A sled with an underwater vehicle's electronics slides into its hull through a ring of 270 mm bore, and this piece supports the front end of the sled's tray. All heights are from the hull's axis. The tray ends in an upright flange 150 mm wide, from 20 to 56 mm above the axis, with two M4 clearance holes 55 mm either side and 45 mm up. Two slide rails run 35 degrees either side of the bottom, their faces at radius 134.6. Leads lie along the hull's roof, on both flanks outside 112 mm, and in the bilge more than 122 mm down. The next section's end plate stands 12 mm ahead of this piece, and its plugs reach back past it; the lower two are 24 mm across, 95 mm either side and 66 mm up. Cooling air must return through it, and a hand must reach past. It carries about 5 kg, in dry air. Ten a year.

Only two short arcs of this piece do real work, where it rides on the slide rails; the rest is cut back for leads and air. It starts as a disc of 134.6 mm radius, which passes the ring with 0.4 mm to spare.

The sides are cut off at 112 mm and the bottom at 122 mm, clear of the leads. The top ends level with the tray's flange at 56 mm, so the sled passes under the leads on the roof. Beyond the flange's width it drops to 44 mm, which is 10 mm below the next section's lower plugs; at 56 mm it would foul them by 2 mm.

A window of 170 x 90 mm lets air and a hand through and still leaves 27 mm of metal at the sides, 35 mm below and 21 mm at the lower corners. For 5 kg that is ample in 6 mm plate, a thickness that also gives the two M4 threads their length. It is laser-cut from 6061-T6, then tapped.

CAD program (CadQuery, mm):

```python
"""Chassis frame. The main sled's front end, low enough to pass under the leads on the hull's roof."""

import cadquery as cq

BOTH = (1, -1)
RING_R = 135  # the bore of tube 330 x 30
SLED_R, SLED_FLAT = RING_R - 0.4, -122  # the leads from the belly lie under the flat
SLED_SIDE = 112  # the sleds' plates pass the plugs and leads on the flanks with nearly 10 mm to spare
TRAY_Z = 20
TRAY_END = 36
TRAY_END_W = 150
TRAY_END_SCREWS = (55, 45)
CHASSIS_T = 6
FRAME_TOP = 44

FLANGE_THREADS = [(s * TRAY_END_SCREWS[0], TRAY_END_SCREWS[1]) for s in BOTH]


def chassis_disc(r):
    """A sled's end plate, with a window for the air and a hand, and flats at its rim for the leads on the wall."""
    flats = (
        cq.Workplane("YZ")
        .center(0, SLED_FLAT + 1.5 * r)
        .rect(2 * SLED_SIDE, 3 * r)
        .extrude(CHASSIS_T)
    )
    window = (
        cq.Workplane("YZ")
        .center(0, -42)
        .rect(170, 90)
        .extrude(CHASSIS_T)
        .edges("|X")
        .fillet(20)
    )
    return (
        cq.Workplane("YZ")
        .circle(r)
        .extrude(CHASSIS_T)
        .intersect(flats)
        .cut(window)
        .pushPoints(FLANGE_THREADS)
        .circle(4 / 2)
        .cutThruAll()
    )


above = (
    cq.Workplane("YZ")
    .polyline(
        [
            (-RING_R, FRAME_TOP),
            (-TRAY_END_W / 2, FRAME_TOP),
            (-TRAY_END_W / 2, TRAY_Z + TRAY_END),
            (TRAY_END_W / 2, TRAY_Z + TRAY_END),
            (TRAY_END_W / 2, FRAME_TOP),
            (RING_R, FRAME_TOP),
            (RING_R, RING_R),
            (-RING_R, RING_R),
        ]
    )
    .close()
    .extrude(CHASSIS_T)
)

result = chassis_disc(SLED_R).cut(above)
```
